In the base of a mobile robot, an upright steel wall 6.35 mm thick and 570 mm long has to carry two posts of the cabinet above, and this part passes their load into the wall. The wall's top edge lies 12.7 mm below a sheet deck. The posts, 38 mm across, stand on that deck 200 mm either side of the wall's middle, with their axes 20 mm out from the wall's near face, and an M10 screw comes down through each and reaches 12 mm below the deck. With the arm at full reach a post presses with about 1.2 kN; a battery lies 55 mm below the deck, and 400 parts are needed a year.

The posts stand beside the wall, so the part is a short bracket along its whole top edge. I use S235 flat bar, 50.8 × 12.7 mm, sawn to 570 mm and welded on. Its thickness fills the space up to the deck and gives the M10 screws 12 mm of thread, so no nut has to be held above the battery. One long edge is flush with the wall's far face. The other reaches 5 mm past the posts' rims, so each post is backed over its full width.

The load acts 20 mm from the wall. If only 80 mm of the bar's length carries it, the stress is 1,200 × 20 / (80 × 12.7² / 6) = 11 MPa. Both holes are drilled and tapped in a jig, because the cabinet's screws must find them 400 mm apart.

CAD program (CadQuery, mm):

```python
"""Wall cap, in the robot's axes: z = 0 is the floor and y = 0 the wall's middle. The wall's near face lies at x = 190, the deck's underside at z = 276.96."""

import cadquery as cq

THICK = 3.04
PLATE = 6.35
HEAVY = 12.7
SKIRT_TOP = 280
DECK_UNDER = SKIRT_TOP - THICK
INNER_WALL = 190
WALL_Y = 285
WALL_CAP_W = 50.8
SUPPORT_AT = (170, 200)

cap = (
    cq.Workplane("XY", origin=(INNER_WALL + PLATE - WALL_CAP_W / 2, 0, DECK_UNDER - HEAVY))
    .rect(WALL_CAP_W, 2 * WALL_Y)
    .extrude(HEAVY)
)
cap = cap.cut(
    cq.Workplane("XY", origin=(0, 0, DECK_UNDER))
    .pushPoints([(SUPPORT_AT[0], way * SUPPORT_AT[1]) for way in (-1, 1)])
    .circle(10 / 2)
    .extrude(-HEAVY)
)

result = cap
```
